- Presses a turning spindle into its clamp block, so that a needle arm hangs from it and keeps its angle.
- Datum: spindle axis; y positive to the rear; z = 0 at the clamp block's lower shoulder.
- Spindle: 14 mm, with a flat facing forward, 6 from the axis, over the clamp's full height.
- Clamp block: 48 wide, z 0 to 35.9, front face at y −5.5, M4 threads at x ±16, z 5.9 and 29.9.
- A valve's knob can come up close beside the clamp block, so nothing may stand out past its width.
- The head is 18 above the block.
- Torque 1.6 N m. If the needle strikes, 190 N acts 145 below the clamp's middle.
- The fitter undoes it to change the arm. 400 a year.

The flat sets the arm's angle, so the cap needs only a plane face against it. At y −6 that face stays 0.5 clear of the clamp block, and all the screw force goes into the spindle.

The cap is 6061 flat bar, 48 x 35.9 x 9, milled in two set-ups. Four M4 heads sink 4.4 and leave 4.6 beneath. At 2 kN a screw, each side bends the cap with 4,000 x 14.2 = 57 N m. Its section of 485 mm³ then sees 117 N/mm², against a yield of about 275.

A strike gives 190 x 145 = 28 N m. Over the 24 mm between screw rows that is about 1.15 kN, or 575 N a screw, so the joint stays shut. The four outer corners are rounded by 1 mm, as hands and hoses pass them.

The model, in build123d:

```python
"""Clamp cap. Here z counts from the bench: the brief's z = 0 is at 423.1."""

from build123d import *

SHAFT_D = 14
GRIP_W = 48
GRIP_TOP = 459
GRIP_SCREWS = [(x, z) for x in (-16, 16) for z in (429, 453)]
ARM_TOP = 423
UP = (0, 0, 1)
FRONT = (0, -1, 0)
CUT = Mode.SUBTRACT
CLEAR = {3: 3.4, 4: 4.5, 5: 5.5, 6: 6.6, 8: 9}
SEAT = {3: 6.5, 4: 7.5, 5: 9.5, 6: 11, 8: 14}


def aim(point, way):
    """A place at point whose z points along way."""
    return Plane(origin=point, z_dir=way).location


def span(size):
    return size if isinstance(size, tuple) else (-size / 2, size / 2)


def block(x, y, z, mode=Mode.ADD):
    """A box; each size is a pair of limits, or a length about 0."""
    limits = [span(x), span(y), span(z)]
    with Locations(tuple((a + b) / 2 for a, b in limits)):
        Box(*(abs(b - a) for a, b in limits), mode=mode)


def rod(d, along, points=((0, 0, 0),), way=UP, mode=Mode.ADD):
    """A cylinder at each point, between two limits along way."""
    a, b = span(along)
    with Locations(*[aim(p, way) * Pos(0, 0, (a + b) / 2) for p in points]):
        Cylinder(d / 2, abs(b - a), mode=mode)


def drill(points, way, d, depth):
    """Holes from a face that looks along way."""
    rod(d, (-depth, 0), points, way, CUT)


def counterbore(points, way, m, depth, sink):
    drill(points, way, CLEAR[m], depth)
    drill(points, way, SEAT[m], sink)


GRIP_FLAT = 1 - SHAFT_D / 2
GRIP_SHOULDER = ARM_TOP + 0.1

with BuildPart() as cap:
    block(GRIP_W, (-15, GRIP_FLAT), (GRIP_SHOULDER, GRIP_TOP))
    fillet(cap.edges().filter_by(Axis.Y), 1)
    counterbore([(x, -15, z) for x, z in GRIP_SCREWS], FRONT, 4, 9, 4.4)

result = cap.part
```
